- Long side of a transformer kiosk's base frame, 3,800 x 2,400 mm outside. One piece must suit either side.
- Datum: middle of the length, outer face, underside. The underside lies on the foundation; posts and walls stand at 120 mm.
- Each end meets an end member of the same section at a square corner.
- Six cross members, 14 to 114 mm high, butt against the inside. The floor plates start 56 mm in from the outer face.
- Lifting pins of 49.5 mm slide out through it at -930 and +1,120 mm, 60 mm up; the other side's lie opposite. Behind each hole lies a sleeve of 60 mm outside, 50 mm bore and 244 mm length, touching a cross member.
- Lifting: the kiosk weighs up to 6 t and two pins may take it all, 29.4 kN each, up to 150 mm outside the face.
- Outdoors, close to the ground. 400 a year.

The piece has to carry posts, take cross members inside and let two lifting pins through, so I use rolled S235 channel, UPN 120, with its web outward. It is sawn, drilled and painted. The 55 mm flange gives the posts a seat and stops 1 mm short of the floor plates.

No standard rolled channel of this size has 6 mm walls. UPN 120 is 120 x 55 mm outside, with a 7 mm web and tapered flanges that average 9 mm. At the web the upper flange and its root radius reach down to 101 mm, so cross members with square ends, 114 mm high, would foul them by 13 mm. I ask the cross members' designer to notch their ends 50 mm long and 14 mm deep at the top, to take a 6 mm corner off below, and to shorten them by 1 mm at each web. The sleeves' designer is asked to take off 1 mm too, to 243 mm, so that their inner ends stay 250 mm from the outer face. The end members' designer is asked for UPN 120 too, so that the mitres match.

Both ends are mitred at 45°, so web and flanges run on round the corner.

The two 50 mm holes continue the sleeves' bore. They lie at half height, so the channel can be turned over for the opposite side with the pins still in line.

A sling 150 mm out levers the pin against the web: 29.4 x (150 + 250)/250 = 47 kN. On the web alone that is 47,000/(49.5 x 7) = 136 MPa, below the 235 MPa yield, and the sleeve helps. How the whole frame bends on two slings must be shown by a proof lift.

The part in build123d (millimetres):

```python
"""Long channel."""

import math
from build123d import *

def grid(us, vs):
    return [(u, v) for u in us for v in vs]


UP = (0, 0, 1)
RIGHT = (1, 0, 0)
IN = (0, 1, 0)
CUT, TRIM = Mode.SUBTRACT, Mode.INTERSECT
LENGTH = 3800
BASE = 120
BASE_FLANGE, BASE_WALL = 55, 7  # UPN 120
FLANGE_T, TAPER, ROOT_R, TOE_R = 9, 0.08, 9, 4.5  # thickness at half the flange's width; slope and radii of its inner face
PIN_X = (-930, 1120)
SLEEVE_BORE = 50


def point(axis, u, v, level):
    return Vector({"X": (level, u, v), "Y": (u, level, v), "Z": (u, v, level)}[axis])


def seat(x, y, z, way=UP):
    """The place of a round piece whose own z points along way."""
    return Location(Plane((x, y, z), x_dir=IN if abs(way[0]) > 0.9 else RIGHT, z_dir=way))


def outline(axis, corners, level):
    """A closed sketch; a third number rounds that corner."""
    spots, ends, edges = [point(axis, c[0], c[1], level) for c in corners], [], []
    for k, (corner, p) in enumerate(zip(corners, spots)):
        radius = corner[2] if len(corner) > 2 else 0
        back, on = (spots[k - 1] - p).normalized(), (spots[(k + 1) % len(spots)] - p).normalized()
        half = math.radians(back.get_angle(on)) / 2
        ends.append((p + back * (radius / math.tan(half)), p + on * (radius / math.tan(half))))
        if radius:
            edges.append(Edge.make_three_point_arc(ends[k][0], p + (back + on).normalized() * (radius / math.sin(half) - radius), ends[k][1]))
    edges += [Edge.make_line(a[1], b[0]) for a, b in zip(ends, ends[1:] + ends[:1]) if (a[1] - b[0]).length > 1e-6]
    return Face(Wire.combine(edges)[0])


def prisms(axis, outlines, start, end, mode=Mode.ADD):
    extrude([outline(axis, corners, min(start, end)) for corners in outlines], amount=abs(end - start), dir=point(axis, 0, 0, 1), mode=mode)


def prism(axis, corners, start, end, mode=Mode.ADD):
    prisms(axis, [corners], start, end, mode)


def bosses(axis, centres, d, start, end, mode=Mode.ADD):
    with Locations(*[seat(*point(axis, u, v, (start + end) / 2), tuple(point(axis, 0, 0, 1))) for u, v in centres]):
        Cylinder(d / 2, abs(end - start), mode=mode)


def holes(axis, centres, d, start, end):
    bosses(axis, centres, d, start, end, CUT)


def channel(wide, high, wall):
    """Rolled channel: its back on u = 0, from v = 0 up. Its flanges taper toward their toes."""
    root, toe = FLANGE_T + TAPER * (wide / 2 - wall), FLANGE_T - TAPER * wide / 2
    return [(0, 0), (wide, 0), (wide, toe, TOE_R), (wall, root, ROOT_R), (wall, high - root, ROOT_R), (wide, high - toe, TOE_R), (wide, high), (0, high)]


def mitred_channel(length):
    prism("X", channel(BASE_FLANGE, BASE, BASE_WALL), -length / 2, length / 2)
    prism("Z", [(-length / 2, 0), (length / 2, 0), (0, length / 2)], 0, BASE, TRIM)


with BuildPart() as piece:
    mitred_channel(LENGTH)
    holes("Y", grid(PIN_X, [BASE / 2]), SLEEVE_BORE, 0, BASE_WALL)

result = piece.part
```
